An operator pulls this drawer out of a tape library to load twelve cartridges in two magazines. The part links magazines, slides and drawer front.

Origin: slides' mounting face x = 0 (magazines toward -x), cabinet's front wall y = 0, module's underside z = 0.

- Two slides, 27 high, at z 58 and 340; 3.3 holes at y 40 and 155.
- Magazines lie flat against the part. Their hooks, 10 wide, 3.5 drop, take sheet up to 1.5 mm: y 125 and 185, resting at z 87, 162, 242, 317.
- Drawer front: six bosses for 3.5 screws end at y -4.8; x -39.8 and -103.8, z 36.3, 199.3, 362.3.
- A 5 mm lock bolt along x enters at y 8.2, z 28.
- The wall's opening runs from z 19 to 379.8; below z 47 it starts at x -4.2.
- Load 35 N, centred 55 mm from the slides; hand pull 30 N.
- 2,000 a year, often handled.

One upright plate with one fold can hold everything. I choose steel DC01, 1.21 mm, which fits the magazines' hooks. It is punched, folded and powder coated black, because hands touch it.

The plate stands against the slides from z = 21 to 377.8, with 2 mm to the opening above and below. It ends at y = 212. Its hook slots are 10.6 x 7 mm, so a magazine drops in and lifts out by hand.

The load of 35 N at 55 mm is 1.9 N m. The slides are 282 mm apart and take it as a pair of 7 N forces, so the plate needs no rear fold.

At the front the sheet turns 112 mm across and meets the six bosses, with 4 mm holes for the screws. Below the opening's step only the flat plate passes through the wall.

The slides' rivets are countersunk on the magazines' side, where heads would hold the magazines off. A 6 mm hole takes the lock's bolt with 0.5 mm round it.

CAD program (CadQuery, mm):

```python
"""Drawer tray 9U.

Drawn lying down: x, y and z here are the brief's y, z and x.
z = 0 is the face toward the magazines; the slides' face is at z = T.
"""

import cadquery as cq

HALF = 221
SEAM = 400
T = 1.21
BEND_R = 1.6
B = T + BEND_R
INNER = HALF - T
H = SEAM - T
TIERS = 2
SLIDES = (58, 340)
SIDES = (-1, 1)
RIVET_HOLE = 3.3
SLOT_PITCH = 24.5
MAGAZINE_SLOTS = 6
COLUMN_Y = 155
MAGAZINE_Z = 51
MAGAZINE_PITCH = 155
HOOK_X, HOOK_W, HOOK_Z, HOOK_LIP = 30, 10, 36, 3.5
SLIDE_T = 10
TRAY_RIVETS = (40, 155)
TRAY_X = INNER - SLIDE_T - T
TRAY_END = 212
TRAY_Z = 21
LOCK_Z = 28
BOLT_Y = T + 7
RIM = 3.6
FRONT_GAP = 1.5
BOSS_X = (106, 170)
BOSS_Y = (36, 199, 362)

face, drop = -RIM - T, FRONT_GAP - T
leg_end = 98 - TRAY_X

hook_slots = [
    (COLUMN_Y + s * HOOK_X, MAGAZINE_Z + k * MAGAZINE_PITCH + y + HOOK_LIP)
    for k in range(TIERS)
    for s in SIDES
    for y in (HOOK_Z, MAGAZINE_SLOTS * SLOT_PITCH - HOOK_Z)
]

# Sheet with a square bend and its leg
tray = (
    cq.Workplane("XZ", origin=(0, H - TRAY_Z, 0))
    .moveTo(TRAY_END, T)
    .lineTo(face + B, T)
    .tangentArcPoint((face, T - B), relative=False)
    .lineTo(face, leg_end)
    .lineTo(face + T, leg_end)
    .lineTo(face + T, -BEND_R)
    .tangentArcPoint((face + B, 0), relative=False)
    .lineTo(TRAY_END, 0)
    .close()
    .extrude(H - 2 * TRAY_Z)
)

# Hook slots and lock bolt hole
tray = (
    tray.copyWorkplane(cq.Workplane("XY"))
    .pushPoints(hook_slots)
    .rect(HOOK_W + 0.6, 2 * HOOK_LIP)
    .cutThruAll()
)
tray = (
    tray.copyWorkplane(cq.Workplane("XY"))
    .pushPoints([(BOLT_Y, LOCK_Z)])
    .circle(6 / 2)
    .cutThruAll()
)

# Boss holes in the leg
tray = (
    tray.copyWorkplane(cq.Workplane("YZ"))
    .pushPoints([(y + drop, x - TRAY_X) for x in BOSS_X for y in BOSS_Y])
    .circle(4 / 2)
    .cutThruAll()
)

# Slide rivets, countersunk from below
tray = (
    tray.copyWorkplane(cq.Workplane("YX"))
    .pushPoints([(z, y) for y in TRAY_RIVETS for z in SLIDES])
    .cskHole(RIVET_HOLE, 6, 120)
)

result = tray
```
